The elbow of a hand-guided arm must stop after 150° of swing either way. A stop block turns with the forearm; the part wanted here stands still and carries two rubber pads for the block to meet. The elbow's upright axis is the datum, and 0° is the direction of the straight arm.

- It sits for good on the elbow's steel housing, 115 mm in diameter, at 0°.
- The block is a radial bar, 20 mm thick, reaching from 68 to 127 mm from the axis. At the ends of the swing its centre line stands at +30° and -30°.
- Each pad is 30 mm long, 16 mm thick and 15 mm high, centred 85 mm out along the block. It must lie flat on the block and not creep along its seat.
- A push on the handle gives 570 N m about the axis.
- Free height: 17 mm.
- The elbow's brake cylinder turns with the forearm and sweeps past 0° at the same height, 111 mm from the axis. The part must stay inside that.
- 80 needed each year.

The pads' faces are fixed by the block at ±30°, so the lug is drawn back from them: a short neck on the housing that opens into two seats, each parallel to the block at its stop.

Each seat is a pocket, 4 mm deep and 30.4 mm long. The pad is bonded in, and lips at both ends keep it from creeping when squeezed. The inner lip is well backed. The outer one, nearly 4 mm wide at its tip, would have only 1.5 mm left at the pocket's floor if the lug ended straight across from tip to tip, 101 mm from the axis. Rubber squeezed to 15 MPa can push it with 900 N, 2 mm above the floor: 1,800 / 5.6 mm³ = about 320 MPa, close to the yield of S355, and so thin a lip may burn away in the laser cut.

So the lug's end stands 104 mm from the axis, and the outside of each outer lip runs square to its seat, from the tip down to that end. The lip is 3.8 mm thick down to the floor, and the same push gives 1,800 / 36 mm³ = 50 MPa. The lug's corners, 108 mm out, clear the brake cylinder by 3 mm.

At 85 mm the 570 N m make 6.7 kN on one pad. The neck is narrowest between the pockets' inner corners, where 25 mm remain. There the force bends it with about 144 N m: 144,000 / 1,540 mm³ = 93 MPa, about 100 with the pull. S355 leaves ample reserve for knocks.

Plate of 15 mm matches the pads' height and fits the 17 mm available. The whole outline, with its curve to the housing, is one laser cut. The lug is welded on before the housing's bearing seats are finished, as one of them lies right behind the weld, and painted before the pads go in.

The model, in CadQuery:

```python
"""Elbow lug. The origin is on the housing's axis."""

import math
import cadquery as cq

ELBOW_SWING = 150  # each way from straight
ELBOW_UNIT_BODY = 115  # diameter of the housing
LINING_PLAY = 0.4
ELBOW_LUG_T, ELBOW_LUG_ROOT, STOP_PAD_R, STOP_PAD_L, STOP_PAD_T, STOP_POCKET = 15, 25, 70, 30, 16, 4
STOP_BLOCK_T = 20
STOP_LIP_ROOT = 2  # an outer lip keeps its width to this far below the pocket's floor


def polar(radius, angle):
    return radius * math.cos(math.radians(angle)), radius * math.sin(math.radians(angle))


def stop_pad_at(side):
    """The middle of a pad, about the housing's axis: its face lies flat on the block at the end of the swing."""
    turn = cq.Location((0, 0, 0), (0, 0, 1), side * (180 - ELBOW_SWING))
    return turn * cq.Location((STOP_PAD_R + STOP_PAD_L / 2, -side * (STOP_BLOCK_T + STOP_PAD_T) / 2, 0))


lips = [(end * (STOP_PAD_L / 2 + STOP_POCKET), STOP_POCKET - STOP_PAD_T / 2, 0) for end in (-1, 1)]
lips.append((STOP_PAD_L / 2 + STOP_POCKET, -STOP_PAD_T / 2 - STOP_LIP_ROOT, 0))  # the corner at the lug's end
side = [polar(ELBOW_UNIT_BODY / 2 + STOP_POCKET, ELBOW_LUG_ROOT)]
side += [(stop_pad_at(1) * cq.Location(p)).toTuple()[0][:2] for p in lips]

lug = (
    cq.Workplane("XY")
    .polyline([(0, 0), *[(x, -y) for x, y in side], *side[::-1]])
    .close()
    .extrude(ELBOW_LUG_T)
    .cut(cq.Workplane("XY").circle(ELBOW_UNIT_BODY / 2).extrude(ELBOW_LUG_T))
)
for end in (-1, 1):
    pocket = (
        cq.Workplane(cq.Plane(stop_pad_at(end)))
        .rect(STOP_PAD_L + LINING_PLAY, STOP_PAD_T)
        .extrude(ELBOW_LUG_T)
    )
    lug = lug.cut(pocket)

result = lug
```
